Two roller stands support a tube while it's being loaded, and they must slide along the bed as one. Design the upper link between them.

The stands are 1,660 mm apart, centre to centre. Each has an upright steel side, 100 mm long in that direction, whose outer face is 105 mm behind the bed's centre line. The side is flat up to 140 mm above the underside of the stand's foot, which is a 19 mm plate. The link lies against these two faces, clear of the roller heads, which move up and down in front of them. Behind each side, four screws go down into the stand's foot, 18 mm to either side of the stand's centre. Their heads, 8.5 mm across, and the key must still pass from above once the link is on. Behind the right-hand stand, four more such screws, 16 mm long, hold a rail clamp, 52 and 72 mm from the stand's centre towards the other stand. They too go in once the link is on, and an angled key must reach them. Nothing else limits the room behind.

The tube's weight goes straight down through the stands and not through your part. But people will push the cradle by it, and somebody will sit on it: take 1,000 N at mid-span. It gets knocked by tubes now and then. One per machine, 12 a year.

The load case is a person at the middle of a 1,560 mm gap: 1,000 N × 1.56 m / 4 = 390 N m. Square tube, 60 × 60 × 3, has a modulus of about 11,700 mm³ with its rounded corners, so the stress is 33 MPa. In S235 that leaves plenty for knocks. Tube also resists twist, which helps to keep the two stands square to each other, and its flat side lies straight against theirs for welding.

The saw cuts it to 1,604 mm. That gives 22 mm of overlap on each stand, and the ends stay 28 mm short of the stands' centres, which clears the heads of the screws 18 mm from the centre by almost 6 mm. The rail clamp's four screws lie under the link. With its middle 138 mm above the foot's underside, it passes 138 − 30 − 19 = 89 mm above the foot, which is room for the screws and an angled key.

It needs no holes. The ends stay open, so hot air escapes during welding without a vent. Paint follows once it is welded to the stands.

The model, in CadQuery:

```python
"""Cradle bar. x runs along the bed; the origin is the bar's own middle, which lies 135 mm behind the bed's centre line and 138 mm above the underside of the stands' feet."""

import cadquery as cq

STANDS = [-1120, 540]
STAND_SPAN = STANDS[1] - STANDS[0]
BAR_SIDE = 60
BAR_WALL = 3
BAR_INSET = 28


def hollow_section(length, w, h, wall):
    bore = cq.Workplane("XY").box(length, w - 2 * wall, h - 2 * wall).edges("|X").fillet(wall)
    return cq.Workplane("XY").box(length, w, h).edges("|X").fillet(2 * wall).cut(bore)


bar = hollow_section(STAND_SPAN - 2 * BAR_INSET, BAR_SIDE, BAR_SIDE, BAR_WALL)

result = bar
```
